A cover closes the left side of a quadcopter's body. In mm, x runs left from the middle, y aft from midway between the motors, z up from the landing feet.

- It holds on three posts, 5 across, at (10, -87.5), (10, -3) and (12.5, 75.5). The first two are free from z = 16 to 36, the last only from 33.3 to 36. The deck above has its underside at 36 and goes on later.
- No tools; at most 3 of sideways travel to fit it.
- Circuit boards reach x = 20.9 near y = -42.5. A USB-C socket opens at (22.1, -42.5, 31) and must take a plug.
- Motor leads pass out below z = 20.5 near y = -73 and -8.
- The floor's top is at z = 16. From the nose to y = 5 the floor reaches out past the cover, save at y = -58 to -23, where it ends at x = 19.5. Farther aft a lower plate, z = 4 to 7, reaches x = 17.5.
- Battery straps pass under the deck: 1 thick at y = -55 to -30, 2 thick at y = 22 to 55.
- Side lights may be added inside later.
- Knocks, sun, -10 °C. 12,000 a year.

Snap clips and knocks in the cold ask for a tough plastic, so the panel is moulded in polycarbonate with a 1.5 mm wall. Some patches stand 0.4 mm proud and others are sunk by as much.

Five eyes, open inward, snap onto the posts: two on each of the front ones and one at the tail, where only the top is free. Each is bored 5.1 mm with a 4.5 mm throat, so a prong gives 0.25 mm. Two slits behind the bore free the prongs, and the material between them stops the post.

Over the boards the wall bulges to x = 24.5. The USB window is 10.2 x 4.9 mm, in a flat that lets the plug's body seat.

The lower edge rises to z = 20.8 over the motor leads. The upper edge drops to 34.8 and 33.8 for the straps, leaving 1.2 and 2.2 mm under the deck. Narrow windows at both ends of the bulge, and two farther aft, are there for the lights.

The part in build123d (millimetres):

```python
"""Left panel."""

import functools
import math
from build123d import *

ARM_T = 6
MIDDLE_T = 3
SOLE_Z = 5
GUARD_DEPTH, BAY_H = 7, 20
ARM_Z = SOLE_Z + GUARD_DEPTH
MIDDLE_Z = ARM_Z + ARM_T
BAY_Z = MIDDLE_Z + MIDDLE_T
TOP_Z = BAY_Z + BAY_H
FRONT_POST = (10, -87.5)
REAR_POST = (10, -3)
TAIL_POST = (12.5, 75.5)
STACK_Y = -42.5
NUT_FLANGE_T = 0.6
DRAFT = 1
PANEL_WALL, RELIEF = 1.5, 0.4
PANEL_PLAN = [(16.5, -112), (16.5, -5), (19.2, 5), (19.2, 73), (18, 96)]  # outer face (x, y)
PANEL_EDGE = [(-105, 16), (-79, 16), (-77, 20.8), (-70, 20.8), (-57, 16.2), (-53.5, 16.2), (-51, 7.6), (-34, 7.6), (-31.5, 16.2), (-28, 16.2), (-15, 20.8),
              (-1, 20.8), (3.5, 16.2), (6.5, 16.2), (7.5, 5.3), (25, 5.3), (29, 10), (48, 10), (51, 5.3), (90, 5.3), (94, 9), (91, 14), (91, 19), (87.5, 23),
              (93, 31), (93, 41.5), (88, 41.5), (82, 35.9), (59, 35.9), (56.5, 33.8), (19, 33.8), (16.5, 35.9), (-22, 35.9), (-26, 34.8), (-59, 34.8),
              (-63, 35.9), (-105, 35.9), (-105, 33), (-109, 31), (-109, 24.5), (-105, 22)]
BULGE_X, BULGE_CROWN, BULGE_FLAT, BULGE_HALF = 24.5, (18, 22), 11, 36
BULGE_TOP, BULGE_UNDER, BULGE_CORNER = 0.23, 0.17, (0.24, 0.15)  # slopes of its facets
RAISED = [[(-112, 14), (-100, 14), (-100, 23), (-94, 27), (-94, 38), (-112, 38)], [(11, 3), (27, 3), (27, 14), (19, 14)],
          [(50, 3), (70, 3), (70, 10), (64, 15), (50, 15)], [(77, 3), (96, 3), (96, 21.5), (85, 21.5), (82, 18), (82, 10)]]
SUNK = [[(-49, 9), (-36, 9), (-34.5, 16), (-38, 22), (-47, 22), (-50.5, 16)], [(28, 13), (48, 13), (51, 17), (51, 31), (25, 31), (25, 17)]]
STROKES, STROKE_W = [[(31.8, 33.7), (29.6, 30.8)], [(28.3, 33.7), (26, 30.3), (23.8, 28.2)]], 1.4  # measured from the stack's middle
ZIGZAG = [(-3.8, -2.3), (-1.5, -0.1), (1.5, 0.1), (3.8, 2.3)]
ZIGZAG_W = 1.6
ZIGZAG_AT = [(13.5, 23), (67, 20.3)]
VENT, VENT_W, STUDS, STUD_D = [(46.5, 25), (47.7, 23.8)], 1.4, [(23.5, 29.4), (52.5, 29.4)], 2.2
USB_X, USB_WINDOW, USB_PLUG, USB_GAP = 22.1, (10.2, 4.9), (12.6, 6.8), 0.4  # USB-C: mouth, window round the 8.94 x 3.26 shell, flat for the plug's overmould
EYE_W, EYE_BORE, EYE_Z, EYE_H = 7, 5.1, 22, 2.5
UPPER_EYE_Z = TOP_Z - SOLE_Z - 0.1 - EYE_H
CLIP_THROAT = 4.5
CLIP_MOUTH = 5.6
SLIT_Y, SLIT_END = (1.1, 2.2), 4.9  # two slits behind each eye free its prongs, and leave a stop between them
BOARD_T = 1.6
GROMMET_ENDS = (2.2, 3.7)
GROMMET_H = sum(GROMMET_ENDS) + BOARD_T
STACK_Z = BAY_Z + NUT_FLANGE_T
FC_Z = STACK_Z + GROMMET_H + GROMMET_ENDS[1]
USB_RISE = 1.6


def outline(corners, plane=Plane.XY):
    """A face from corners (x, y) or (x, y, radius)."""
    with BuildSketch(plane) as sketch:
        Polygon(*[c[:2] for c in corners], align=None)
        for x, y, r in (c for c in corners if len(c) > 2 and c[2]):
            fillet(sketch.vertices().sort_by_distance((x, y, 0))[0], r)
    face = sketch.sketch.face()
    return face if face.normal_at().dot(plane.z_dir) > 0 else -face


def stroke(points, width, plane):
    """A band with round ends along points."""
    with BuildSketch(plane) as sketch:
        with BuildLine():
            FilletPolyline(*points, radius=width) if len(points) > 2 else Line(*points)
            offset(amount=width / 2)
        make_face()
    return sketch.sketch


def side(x):
    """The plane of a side view, (y, z), at x."""
    return Plane.YZ.offset(x)


@functools.cache
def panel_skin(shift):
    """All that lies inside the left panel's faceted face, once this is moved outward by shift."""
    low, high = BULGE_CROWN
    wall, lean = PANEL_PLAN[0][0], (BULGE_X - PANEL_PLAN[0][0]) / (BULGE_HALF - BULGE_FLAT)
    facets = [((BULGE_X, 0, high), (1, 0, BULGE_TOP)), ((BULGE_X, 0, low), (1, 0, -BULGE_UNDER))]
    for s in (1, -1):
        facets += [((wall, s * BULGE_HALF, 0), (1, s * lean, 0)), ((wall, s * (BULGE_HALF - 1), TOP_Z - SOLE_Z), (1, s * BULGE_CORNER[0], BULGE_CORNER[1]))]
    with BuildPart() as skin:
        with Locations((BULGE_X + shift, STACK_Y, -10)):
            Box(BULGE_X + shift - 12, 120, 70, align=(Align.MAX, Align.CENTER, Align.MIN))
        for (x, y, z), normal in facets:
            split(bisect_by=Plane((x + shift, STACK_Y + y, z), z_dir=normal), keep=Keep.BOTTOM)
        plan = [(x + shift, y) for x, y in PANEL_PLAN]
        extrude(outline([(-10, -130), (plan[0][0], -130), *plan[1:], (plan[-1][0], 115), (-10, 115)], Plane.XY.offset(-10)), amount=70)
    return skin.part


def panel_layer(face, inner, outer):
    """The part of a side-view face that lies between two depths of the panel's skin."""
    with BuildPart() as layer:
        extrude(face, amount=30, dir=(1, 0, 0))
        add(panel_skin(outer), mode=Mode.INTERSECT)
        add(panel_skin(inner), mode=Mode.SUBTRACT)
    return layer.part


def panel_eyes():
    """Standoff and height of each eye's middle."""
    return [(post, z + EYE_H / 2) for z, posts in ((EYE_Z, (FRONT_POST, REAR_POST)), (UPPER_EYE_Z, (FRONT_POST, REAR_POST, TAIL_POST))) for post in posts]


def clip_opening():
    """Bore, mouth and slits of an eye, about its standoff."""
    barb, slit = -math.sqrt(EYE_BORE ** 2 - CLIP_THROAT ** 2) / 2, SLIT_Y[1] - SLIT_Y[0]
    with BuildSketch() as opening:
        Circle(EYE_BORE / 2)
        Polygon((barb, CLIP_THROAT / 2), (-EYE_BORE / 2, CLIP_MOUTH / 2), (-EYE_BORE / 2, -CLIP_MOUTH / 2), (barb, -CLIP_THROAT / 2), align=None)
        with GridLocations(1, sum(SLIT_Y), 1, 2):
            SlotCenterPoint((SLIT_END / 2, 0), (SLIT_END - slit / 2, 0), slit)
    return opening.sketch


usb = True

port = STACK_Y, FC_Z + BOARD_T + USB_RISE - SOLE_Z
with BuildPart() as part:
    add(panel_layer(outline(PANEL_EDGE, side(0)), -PANEL_WALL, RELIEF))
    with BuildSketch(side(0), mode=Mode.PRIVATE) as field:
        Rectangle(250, 100)
        for patch in RAISED:
            add(outline(patch), mode=Mode.SUBTRACT)
        with Locations(*STUDS):
            Circle(STUD_D / 2, mode=Mode.SUBTRACT)
    add(panel_layer(field.sketch, 0, 2 * RELIEF), mode=Mode.SUBTRACT)
    for patch in SUNK:
        add(panel_layer(outline(patch, side(0)), -RELIEF, RELIEF), mode=Mode.SUBTRACT)
    for (x, y), z in panel_eyes():
        with BuildPart(mode=Mode.ADD):
            with BuildSketch(side(x - EYE_BORE / 2)):
                with Locations((y, z)):
                    Rectangle(EYE_W, EYE_H - 0.4)
            extrude(amount=12, taper=-DRAFT)
            add(panel_skin(-PANEL_WALL / 2), mode=Mode.INTERSECT)
            with BuildSketch(Plane((x, y, z))):
                add(clip_opening())
            extrude(amount=EYE_H, both=True, mode=Mode.SUBTRACT)
    with BuildSketch(side(PANEL_PLAN[0][0] - 2)):
        for way in (1, -1):
            for points in STROKES:
                add(stroke([(STACK_Y + way * y, z) for y, z in points], STROKE_W, Plane.XY))
        with Locations(*ZIGZAG_AT):
            add(stroke(ZIGZAG, ZIGZAG_W, Plane.XY))
        add(stroke(VENT, VENT_W, Plane.XY))
        if usb:
            with Locations(port):
                RectangleRounded(*USB_WINDOW, 1.2)
    extrude(amount=12, mode=Mode.SUBTRACT)
    if usb:
        with BuildSketch(side(USB_X + USB_GAP)):
            with Locations(port):
                RectangleRounded(*USB_PLUG, 2.5)
        extrude(amount=BULGE_X - USB_X, mode=Mode.SUBTRACT)  # lets the plug seat

result = part.part
```
